Design the piece that carries a 30 N working head on a column and lets a hand raise it 60 mm, swivel it about 17° each way and tilt it, without a drop when freed. From the level tilt axis down, a 60 mm collar has its top at 29 mm, the column's 35 H8 bore starts at 35 mm and is 125 deep, and at 65.5 mm a wing knob's brass tip locks the piece from the right and a 3.5 mm dog point reaches in from the front to 14.8 mm from the upright axis. The tilt joint is a 16 mm tongue centred on that axis, a 1 mm lining on each side, a 3 mm plate on the right and 1 mm of play, squeezed with 3.6 kN by an M8 stud through a 14 mm sleeve from the right; a 6 mm stop pin sits on the left, 17.4 in front and 1.5 up, two 6 mm cables pass inside, the head pushes with 110 N, 77 mm above the tilt axis; 100 a year.

Post and fork in one piece avoid a joint where the bending is greatest, so I turn it from 6061 bar and mill the fork. The post is 34.94 mm in the 35 bore and 120 mm long, which leaves 54 mm engaged at full lift. Its 24 mm bore takes the cables and opens between the cheeks.

The slot is 22 mm wide. The left cheek is 12 mm thick because the M8 stud screws into it, 1.5 diameters deep. The right one stays out of the squeeze, guides the sleeve and is 8 mm.

A pocket in the post, 13 mm wide and 65.5 long, meets the dog point at the top of the lift and at both ends of the swivel; at the bottom the yoke rests on the collar. It lies in a flat, so a burr on its rim cannot score the column's bore. Two grooves near the post's end take O-rings of 2 mm cord, squeezed 15%, whose drag of about 40 N keeps a freed head from dropping.

CAD program (CadQuery, mm):

```python
"""Yoke. Two cheeks on a hollow post. The pivot is the x axis."""

import math
import cadquery as cq

POINT = 0.3  # height of a drill's point, in diameters
PRESS = 0.02
COLUMN_BORE = 35
COLLAR_D = 60
LOCK_DROP = 36.5  # wing knob and dog screw, under the collar's top
PIVOT_RISE = 29
YOKE_W, YOKE_TOP, YOKE_ARC, YOKE_FLOOR = 42, 14, 30, -24
POST_D, POST_BORE, POST_L = COLUMN_BORE - 0.06, 24, 120
LIFT = 60
DOG_D = 3.5
TRACK_W = 13
TRACK_FLOOR = 13.5
TRACK_SPARE = 2
TRACK_RIM, TRACK_LAND = 15.6, 3  # the track lies in a flat, so that the rim that the dog strikes stays off the column's bore
DRAG_GROOVE_D = 31.6
DRAG_GROOVE_W = 2.6
DRAG_RISES = (5, 12)
PIVOT_D = 8
SLEEVE_D = 14
WASHER_T = 1
PRESSURE_T = 3
FORK_PLAY = 1
STOP_PIN_D = 6
STOP_PIN_R = 17.5
STOP_PIN_ANGLE = 175
TONGUE_T = 16
LINED = TONGUE_T / 2 + WASHER_T
FORK = (-LINED, LINED + PRESSURE_T + FORK_PLAY)  # the cheeks' inner faces


def polar(radius, angle):
    return radius * math.cos(math.radians(angle)), radius * math.sin(math.radians(angle))


POST_END = -PIVOT_RISE - POST_L
YOKE_SECTION = [(POST_BORE / 2, POST_END), (POST_D / 2, POST_END), (POST_D / 2, -PIVOT_RISE), (COLLAR_D / 2, -PIVOT_RISE),
                (COLLAR_D / 2, YOKE_TOP), (0, YOKE_TOP), (0, YOKE_FLOOR + POINT * POST_BORE), (POST_BORE / 2, YOKE_FLOOR)]
TRACK_Z, TRACK_L = -PIVOT_RISE - LOCK_DROP - (LIFT - TRACK_SPARE) / 2, LIFT + DOG_D + TRACK_SPARE
STOP_PIN_AT = polar(STOP_PIN_R, STOP_PIN_ANGLE)

yoke = (
    cq.Workplane("XZ")
    .polyline(YOKE_SECTION)
    .close()
    .revolve(360, (0, 0, 0), (0, 1, 0))
    .faces("<Z")
    .edges()
    .chamfer(1)
)

for rise in DRAG_RISES:
    groove = (
        cq.Workplane("XY", origin=(0, 0, POST_END + rise))
        .circle(POST_D)
        .circle(DRAG_GROOVE_D / 2)
        .extrude(DRAG_GROOVE_W)
    )
    yoke = yoke.cut(groove)

# the cheeks' outline
shoulder = YOKE_TOP - YOKE_ARC
outline = (
    cq.Workplane("YZ")
    .moveTo(-COLLAR_D, shoulder)
    .lineTo(-YOKE_ARC, shoulder)
    .threePointArc((0, YOKE_TOP), (YOKE_ARC, shoulder))
    .lineTo(COLLAR_D, shoulder)
    .lineTo(COLLAR_D, shoulder - 2 * POST_L)
    .lineTo(-COLLAR_D, shoulder - 2 * POST_L)
    .close()
    .extrude(YOKE_W / 2, both=True)
)
yoke = yoke.intersect(outline)

fork = cq.Workplane("XY", origin=(sum(FORK) / 2, 0, YOKE_FLOOR)).box(
    FORK[1] - FORK[0], 2 * COLLAR_D, COLLAR_D, centered=(True, True, False)
)
sleeve_hole = cq.Workplane("YZ").circle(SLEEVE_D / 2).extrude(YOKE_W / 2)
pivot_hole = cq.Workplane("YZ").circle(PIVOT_D / 2).extrude(-YOKE_W / 2)
stop_pin_hole = cq.Workplane("YZ").center(*STOP_PIN_AT).circle((STOP_PIN_D - PRESS) / 2).extrude(-YOKE_W / 2)
yoke = yoke.cut(fork).cut(sleeve_hole).cut(pivot_hole).cut(stop_pin_hole)

flat = (
    cq.Workplane("XZ", origin=(0, -TRACK_RIM, TRACK_Z))
    .rect(POST_D, TRACK_L + 2 * TRACK_LAND)
    .extrude(POST_D)
)
track = (
    cq.Workplane("XZ", origin=(0, -TRACK_FLOOR, TRACK_Z))
    .rect(TRACK_W, TRACK_L)
    .extrude(POST_D)
    .edges("|Y")
    .fillet(DOG_D / 2)
)
result = yoke.cut(flat).cut(track)
```
